- Stiff back of a dry mop that trails behind a cleaning robot and rests on the floor by its own weight. This part should bring at least 1 kg of it.
- Datum: centre of the mop's curve; x across, y aft.
- Below it, a 10 mm foam cushion and a felt pad are attached. The pad is a band between radii 390 and 480 mm, cut off at x ±292.5.
- Furniture and walls should meet foam, not this part.
- Above it, a flat yoke covers x ±97, y 385 to 425. It has two 5.5 mm slots, open aft, whose inner ends are centred at x ±42, y 414.
- Cleaners take the mop off by hand, without tools.
- An obstacle may lift one tip with 50 N.
- Needed: 300 a year.

Weight is wanted here, so a flat steel plate is right: 4 mm S355, laser cut and powder coated, comes to 1.25 kg. Aluminium of the same size would bring only about 0.4 kg.

The outline follows the pad 12 mm inside its edge, so that a border of foam and felt meets the furniture first. That leaves a band 66 mm wide, with 20 mm corners.

Lifted at the tip with 50 N, the wing bends at the yoke's end, about 200 mm away along the band: 10 Nm on a modulus of 176 mm³, or 57 MPa. The tip gives by about 2 mm.

Two 5 mm holes at x ±42, y 414 take pressed-in M5 studs. They slide into the yoke's slots from behind and are clamped by knurled nuts, so a cleaner needs only fingers.

The part in build123d (millimetres):

```python
"""Mop carrier.

The origin is on its underside, 155 mm aft of the centre of the mop's curve: y is 155 less here than from that centre.
"""

from build123d import *

LENGTH, WIDTH, HEIGHT = 615, 585, 650
SIDES = {"right": -1, "left": 1}
BOTH = tuple(SIDES.values())


def pairs(x, *ys):
    """Points on both sides of the centre line."""
    return [(s * x, y) for s in BOTH for y in ys]


NOSE_Y = 290
MOP_Y = 250
MOP_R = 480
MOP_W = 90
MOP_T = 4
MOP_CENTRE = LENGTH - NOSE_Y - MOP_R
MOP_STUDS = pairs(42, MOP_Y + 9)
MOP_BUFFER = 12


def holes(points, diameter, plane=Plane.XY, depth=None):
    """Drills the part that is being built, square to a plane."""
    with Locations(*[plane.location * Pos(*p) for p in points]):
        Cylinder(diameter / 2, 2 * (depth or HEIGHT), mode=Mode.SUBTRACT)


def span(xs, ys, plane=Plane.XY):
    """A rectangle between two values on each axis."""
    with BuildSketch(plane) as sketch:
        with Locations((sum(xs) / 2, sum(ys) / 2)):
            Rectangle(abs(xs[1] - xs[0]), abs(ys[1] - ys[0]))
    return sketch.sketch


def discs(diameter, plane=Plane.XY, points=((0, 0),), bore=0):
    with BuildSketch(plane) as sketch:
        with Locations(*points):
            Circle(diameter / 2)
            if bore:
                Circle(bore / 2, mode=Mode.SUBTRACT)
    return sketch.sketch


inset = MOP_BUFFER
thickness = MOP_T
corner = 20
hole = 5

with BuildPart() as layer:
    with BuildSketch() as band:
        add(discs(2 * (MOP_R - inset), points=[(0, MOP_CENTRE)], bore=2 * (MOP_R - MOP_W + inset)))
        add(span((inset - WIDTH / 2, WIDTH / 2 - inset), (0, LENGTH)), mode=Mode.INTERSECT)
        fillet(band.vertices(), corner)
    extrude(amount=thickness)
    if hole:
        holes(MOP_STUDS, hole)

result = layer.part
```
